A small sprung stirrup locks our pruner, and it needs a permanent pin to turn on: 100,000 a year, fitted in a single press stroke.

Count from the middle of the steel boss that carries it. The boss is 7 mm thick with a 3.6 mm hole. Round the hole its far face is sunk 0.25 mm, behind a step: when the latch is parked, the far leg drops behind this step and is held there. The stirrup's two legs, 1.2 mm thick, lie against its faces. The near leg has a 3.7 mm hole, the far leg a 2.7 mm one. The legs press on the boss by their own spring, and that pinch keeps the latch in place, so fastening the pin must neither squeeze the legs together nor hold the near leg down.

In use the latch swings through about 85° and pulls on the pin with 20 N. The tool lives outdoors, and nobody will service this joint.

The risk here is the setting blow: a plain rivet would clamp both legs onto the boss and jam the latch. So the shank is stepped. A 3.5 mm shoulder passes through the near leg and the boss and ends level with the top of the step on the boss's far face. A 2.5 mm tail goes on through the far leg. When the tail is upset to a head 4.2 mm across and 1.2 mm high, the blow is taken by the shoulder, and only the far leg is clamped. The rivet then turns with the latch in the boss.

This holds only if the tail is set by an orbital riveting press, in its one stroke, with the round head on the anvil. A flat punch would need about 14 kN: the set head's 13.9 mm² at the 1,000 MPa or more that 304 reaches when worked so far. That is 1,440 MPa on the shoulder's 9.6 mm², which would swell tight in its hole and jam the latch. The orbital tool needs a fifth of that force or less, under 300 MPa on the shoulder.

The shoulder is 8.8 mm long, which leaves 0.6 mm under the round head (0.85 mm when parked, as the far leg takes the rivet along), so the near leg can move and keep its pinch. The head is 7 mm across and 2.4 mm high, domed so that it does not catch on the hand.

Stainless 304 wire resists rain, heads cold in two blows and is still soft enough to upset at assembly.

The part in CadQuery (millimetres):

```python
"""Latch rivet. A round-head shoulder rivet whose end is upset to end_d; the shoulder keeps the stirrup from being crushed."""

import math

import cadquery as cq

RIVET_HEAD_D = 7
RIVET_HEAD_H = 2.4
RIVET_D, TAIL_D, SET_HEAD_D, SET_HEAD_H = 3.5, 2.5, 4.2, 1.2
RIVET_END_PLAY = 0.6
LATCH_T = 1.2
LATCH_GAP = 7
CHEEK = LATCH_GAP / 2 + LATCH_T
RIVET_HEAD_Z = CHEEK + RIVET_END_PLAY
end_d = SET_HEAD_D

# Domed head: sphere radius and the point halfway along its profile arc
head_top = RIVET_HEAD_Z + RIVET_HEAD_H
dome_r = ((RIVET_HEAD_D / 2) ** 2 + RIVET_HEAD_H ** 2) / (2 * RIVET_HEAD_H)
half_angle = math.asin(RIVET_HEAD_D / 2 / dome_r) / 2
dome_mid = (dome_r * math.sin(half_angle), head_top - dome_r * (1 - math.cos(half_angle)))

shank = (
    cq.Workplane("XZ")
    .moveTo(0, -CHEEK)
    .lineTo(TAIL_D / 2, -CHEEK)
    .lineTo(TAIL_D / 2, -LATCH_GAP / 2)
    .lineTo(RIVET_D / 2, -LATCH_GAP / 2)
    .lineTo(RIVET_D / 2, RIVET_HEAD_Z)
    .lineTo(RIVET_HEAD_D / 2, RIVET_HEAD_Z)
    .threePointArc(dome_mid, (0, head_top))
    .close()
    .revolve(360, (0, 0, 0), (0, 1, 0))
)

set_head = (
    cq.Workplane("XY", origin=(0, 0, -CHEEK))
    .circle(end_d / 2)
    .extrude(-SET_HEAD_H * (SET_HEAD_D / end_d) ** 2)
)

result = shank.union(set_head)
```
